A 4.6 kg permanent magnet rotor must be balanced to G2.5 at 3,500 rpm, and needs a ring at each end from which metal can be drilled, 5,000 rings a year. Each sits on a 40.06 mm steel shaft seat, against a rotor core 94 mm across with magnets out to 109.6 mm, inside a stator bore of 112 mm, with 2.5 mm of length between core and collar, and 2.6 mm between core and circlip. It must not lead the magnets' flux astray, and must stay tight when 80 K warmer.

Ordinary steel beside the magnets would short part of their flux from pole to pole, so the ring has to be non-magnetic. Aluminium would be, but on 40 mm it outgrows the shaft by about 0.038 mm at 80 K. The H7 bore leaves as little as 0.035 mm of grip, and the ring would come loose. Stainless 304 loses only about 0.016 mm.

The ring is cut by laser from 2.5 mm sheet and then bored to 40 H7, with a 0.5 mm lead-in on the side that goes on first. Its 108 mm outside stays below the magnets and 2 mm clear of the stator bore.

G2.5 allows this rotor about 31 g mm. The core and the brittle magnets lie right behind the ring, so it must not be drilled through: an 8 mm flat-ended cutter, stopped at 2 mm depth, leaves a floor of 0.5 mm. One such hole near the rim takes out 0.8 g at 48 mm radius, or 39 g mm. If the 2 kg of core and magnets sit 0.05 mm off the axis, they bring 100 g mm, so two or three holes are enough.

The model, in FreeCAD:

```python
"""Balancing plate."""

import FreeCAD as App
import Part
from FreeCAD import Vector

LEAD_IN = 0.5
CORE_BORE = 40
BALANCE_D, BALANCE_T = 108, 2.5


def section(points):
    """Half a section (radius, z) to revolve about z."""
    corners = [Vector(r, 0, z) for r, z in points]
    return Part.Face(Part.makePolygon(corners + corners[:1]))


def pressed_ring(outside, length):
    """Section of a ring that is pressed on the core seat, with a lead-in at the front of its bore."""
    bore = CORE_BORE / 2
    return section([(bore + LEAD_IN, 0), (outside / 2, 0), (outside / 2, length), (bore, length), (bore, LEAD_IN)])


plate = pressed_ring(BALANCE_D, BALANCE_T).revolve(Vector(0, 0, 0), Vector(0, 0, 1), 360)

result = plate
Part.show(result)
```
